- Job: carries a 96-well plate under a row of needles in a plate washer, and catches the priming liquid.
- Datum: centre of a 3 mm dowel, on the top face of the slide it stands in. x forward, y left to right, z up, in mm, at the loading position.
- Plate: 127.76 x 85.48 ±0.25, seated at z -4 against a front wall at x 143.9 and a left wall at y -100.7. Fingers must reach its long sides.
- Slide: dowel 4 proud, M3 thumb screw at (0, -7). A 14 wide body spans x -4 to 96, centred on y 11.5, top at z 2.3. An 8 mm bar runs through it at z -4.
- Left support: fixed screw tips at y -102, z -8.5, at most 72 apart. Travel is 134.5 rearward.
- A sprung lever, 18 long and 9 wide, pivots at (24.5, -1.7), reaches z -0.5 and presses the plate's corner. The 18 run from the pivot rearward and to the left, and swing between 28.9 and 53° to the x axis.
- Needles: x -3 and 0, y -89.5 to -26.5, tips down to z -2. Their block comes down to z 16.5.
- Buffer, ethanol; removed without tools. 1,500 a year.

Acetal slides well on the screw tips and withstands buffer. At this volume injection moulding gives nest, trough and supports in one piece, with a 2 mm skin cored from below.

The nest measures 128.4 x 86.2 mm at the seat, so the largest plate drops in with 0.39 mm to spare lengthwise. A 0.9 mm lead-in guides it, and notches in both long sides admit fingers.

The trough's floor lies 0.5 mm below the lowest needle tips, so the needles can empty it. Its rim stays 1 mm under the needle block.

One hole fits the dowel. A fork 90 mm ahead straddles the slide with 0.15 mm of play and squares the carrier, so a single thumb screw is enough to hold it.

Under the left wall runs a narrow runner with 112 mm of flat. That is longer than the 72 mm screw spacing, so at least one screw always supports it. Its ends slope up and ride onto the next screw. Windows underneath clear the bar and the swinging lever.

CAD program (CadQuery, mm):

```python
"""Carrier. The axes point as in the brief, but the origin is another: the brief's datum lies at (208, 117, 95.5)."""

import math
import cadquery as cq

M3_CLEAR = 3.4
DEPTH = 366
WIDTH = 275
DRAFT = 1
SHUT_OFF = 3
GLIDE_Z = 87
SBS_L = 127.76
SBS_W = 85.48
NEST_L = 128.4
NEST_W = 86.2
PLATE_X, PLATE_Y, NEST_Z = 288, 59, 91.5
LEAD_IN = 0.9  # round the nest's mouth
NEST_X = PLATE_X + SBS_L / 2 - NEST_L, PLATE_X + SBS_L / 2  # the front wall and the left wall are the datums
NEST_Y = PLATE_Y - SBS_W / 2, PLATE_Y - SBS_W / 2 + NEST_W
CARRIER_X, CARRIER_Y, CARRIER_Z, SKIN = (201.5, 360), (6, 138), (87.5, 97.5), 2
SHOULDER_Z, RAIL_Y, RAIL_Z, SKIN_R = 100, 119, 100.5, SKIN / 2
NEST_RELIEF = (NEST_X[0] + 1.5, NEST_Z - SKIN_R), (NEST_X[0] + 3.5, NEST_Z)
NOTCH_X, NOTCH_Z = ((252, 324), (240, 324)), 94.5  # left and right; the right one ends ahead of the pusher
TROUGH_X, TROUGH_HALF, TROUGH_Z, TROUGH_FLOOR, SHELF_Z = 188.5, 38.5, 111, 93, (105, 102)
CARRIER_SCREW = (208, 110)
CARRIER_DOWEL = (208, 117)
DOWEL_D = 3
REGISTER_X, REGISTER_PLAY = (295, 301), 0.15  # a fork under the rail straddles the slide and squares the carrier
BAR_Y = 128.5
BAR_Z = 91.5
BAR_D = 8
SLIDE_HALF = 7
WING_Z, SLIDE_TOP = CARRIER_Z[1] - SKIN, RAIL_Z - SKIN - 0.7
PUSHER_AT, PUSHER_TURN, PUSHER_SWING = (232.5, 115.3), 37, (-8.1, 16)
PUSHER_L = 18
PUSHER_HALF = 4.5
BACK_Y = 7


def about(middle, size):
    return middle - size / 2, middle + size / 2


def block(x, y, z, r=0, taper=0):
    """A block between limits, x and y taken at z[0]. It narrows toward z[1], which may lie below."""
    outline = cq.Sketch().rect(x[1] - x[0], y[1] - y[0])
    if r:
        outline = outline.vertices().fillet(r)
    plane = cq.Plane((sum(x) / 2, sum(y) / 2, z[0]), (1, 0, 0), (0, 0, 1 if z[1] > z[0] else -1))
    return cq.Workplane(plane).placeSketch(outline).extrude(abs(z[1] - z[0]), taper=taper)


def across(outline, y):
    """An outline in x and z, drawn out between two y."""
    return cq.Workplane("XZ", origin=(0, y[0], 0)).polyline(outline).close().extrude(y[0] - y[1])


def facet(low, high):
    """The plane through two points in x and z, facing the front."""
    return cq.Plane((low[0], 0, low[1]), (0, 1, 0), (high[1] - low[1], 0, low[0] - high[0]))


def hollow_of(body, wall):
    """The room inside a shell, its corners round by half the wall."""
    skin = body(1.5 * wall).solids().shell(wall / 2)
    outside = max(skin.val().Shells(), key=lambda s: s.BoundingBox().DiagonalLength)
    return cq.Workplane(obj=cq.Solid.makeSolid(outside))


def carrier_body(inset):
    (x0, x1), (y0, y1) = [(a + inset, b - inset) for a, b in (CARRIER_X, CARRIER_Y)]
    low = GLIDE_Z if inset else CARRIER_Z[0]
    body = (
        block((x0, x1), (y0, y1), (low, RAIL_Z - inset), 4 - inset, DRAFT)
        .cut(block((NEST_X[0] - 1.5 - inset, DEPTH), (0, RAIL_Y + inset), (RAIL_Z, CARRIER_Z[1] - inset), 0, DRAFT))
        .cut(block((0, PLATE_X), (0, RAIL_Y + inset), (RAIL_Z, SHOULDER_Z - inset), 0, DRAFT))
    )
    if not inset:
        trough = block((TROUGH_X, NEST_X[0]), about(PLATE_Y, 2 * TROUGH_HALF), (low, TROUGH_Z), 3, DRAFT)
        trough = trough.faces(">Z").edges().chamfer(0.6)
        body = body.cut(nest(LEAD_IN, (CARRIER_Z[1], CARRIER_Z[1] - 2), 35)).union(trough)
    mouth = NEST_Z + 0.3 / math.tan(math.radians(DRAFT))
    body = body.cut(nest(inset + 0.3, (mouth, NEST_Z - inset), DRAFT))

    # the foot of the trough's wall is rounded below the plate's seat
    beyond = cq.Workplane(facet(*NEST_RELIEF)).workplane(offset=inset).rect(4 * DEPTH, 4 * DEPTH).extrude(DEPTH)
    relief = nest(inset + 0.3, (mouth, NEST_Z - SKIN_R - inset), DRAFT).cut(beyond)
    if not inset:
        relief = relief.faces("<Z").edges("<X").fillet(SKIN_R)
    body = body.cut(relief)

    # finger notches
    left, right = [
        across(
            [
                (a - inset / 2, NOTCH_Z - inset),
                (b + inset / 2, NOTCH_Z - inset),
                (b + inset / 2 + 3, RAIL_Z),
                (a - inset / 2 - 3, RAIL_Z),
            ],
            y,
        )
        for (a, b), y in zip(NOTCH_X, ((0, PLATE_Y), (PLATE_Y, WIDTH)))
    ]
    notches = left.union(right).intersect(
        block((0, DEPTH), (0, RAIL_Y + inset), (RAIL_Z, NEST_Z - inset), 0, DRAFT)
    )
    body = body.cut(notches)

    # the priming trough, with a shallow shelf behind
    wall = SKIN + 0.1 - inset
    basin = block(
        (TROUGH_X + wall, NEST_X[0] - wall - 0.2),
        about(PLATE_Y, 2 * (TROUGH_HALF - wall)),
        (TROUGH_Z, TROUGH_FLOOR - inset),
        0,
        DRAFT,
    )
    if not inset:
        basin = basin.cut(under_shelf(SKIN))
        basin = basin.edges().filter(lambda e: e.Center().z < TROUGH_Z - 1).fillet(SKIN_R)
    body = body.cut(basin)

    if not inset:  # the foot of the rail
        foot = cq.selectors.BoxSelector((0, RAIL_Y - 1, NOTCH_Z - 1), (DEPTH, RAIL_Y, SHOULDER_Z - 1))
        body = body.edges("|X").edges(foot).fillet(SKIN_R)
    return body


def nest(grown, z, taper):  # SBS nest
    return block(*[(a - grown, b + grown) for a, b in (NEST_X, NEST_Y)], z, 0, taper)


def under_shelf(grown):
    x, lean = CARRIER_X[0] + grown, (SHELF_Z[1] - CARRIER_Z[0]) * math.tan(math.radians(DRAFT))
    room = across(
        [
            (TROUGH_X - 1, SHELF_Z[0] + grown),
            (x + lean, SHELF_Z[1] + grown),
            (x, CARRIER_Z[0]),
            (TROUGH_X - 1, CARRIER_Z[0]),
        ],
        about(PLATE_Y, 2 * TROUGH_HALF + 2),
    )
    return room.edges("|Y").edges(">X").fillet(SKIN_R + grown)


def carrier_windows():
    """For the guide bar, and for the pusher."""
    bar = block(
        (CARRIER_X[0] - 2, CARRIER_X[1] + 2),
        about(BAR_Y, BAR_D + 1.9),
        (CARRIER_Z[0], BAR_Z + BAR_D / 2 + 1.5),
        0,
        SHUT_OFF,
    )
    pusher = (
        block((-PUSHER_L - 1.4, 0), (-PUSHER_HALF - 0.9, BACK_Y), (CARRIER_Z[0], WING_Z), 0, SHUT_OFF)
        .rotate((0, 0, 0), (0, 0, 1), PUSHER_TURN + PUSHER_SWING[1])
        .translate((*PUSHER_AT, 0))
    )
    return bar, pusher


runner = [(NEST_X[0], NEST_Z - SKIN), (NEST_X[0] + 8, GLIDE_Z), (NEST_X[1] - 8, GLIDE_Z), (NEST_X[1], NEST_Z - SKIN)]
carrier = (
    carrier_body(0)
    .cut(hollow_of(carrier_body, SKIN))
    .cut(under_shelf(0))
    .union(across(runner, (NEST_Y[0] - SKIN + 0.2, NEST_Y[0])))
)
for window in carrier_windows():
    carrier = carrier.cut(window)
carrier = carrier.union(
    block(REGISTER_X, (RAIL_Y + 1, CARRIER_Y[1] - 1), (RAIL_Z - 1, WING_Z), 0, DRAFT)
).cut(block(REGISTER_X, about(BAR_Y, 2 * SLIDE_HALF + REGISTER_PLAY), (WING_Z, SLIDE_TOP)))
for place, d in ((CARRIER_SCREW, M3_CLEAR), (CARRIER_DOWEL, DOWEL_D + 0.1)):
    foot = cq.Vector(*place, WING_Z)
    boss = cq.Solid.makeCone(3, 3.1, SHOULDER_Z - CARRIER_Z[1] + 1, foot)
    bore = cq.Solid.makeCone(d / 2 + 0.05, d / 2, RAIL_Z - WING_Z, foot)
    carrier = carrier.union(cq.Workplane(obj=boss)).cut(cq.Workplane(obj=bore))

result = carrier
```
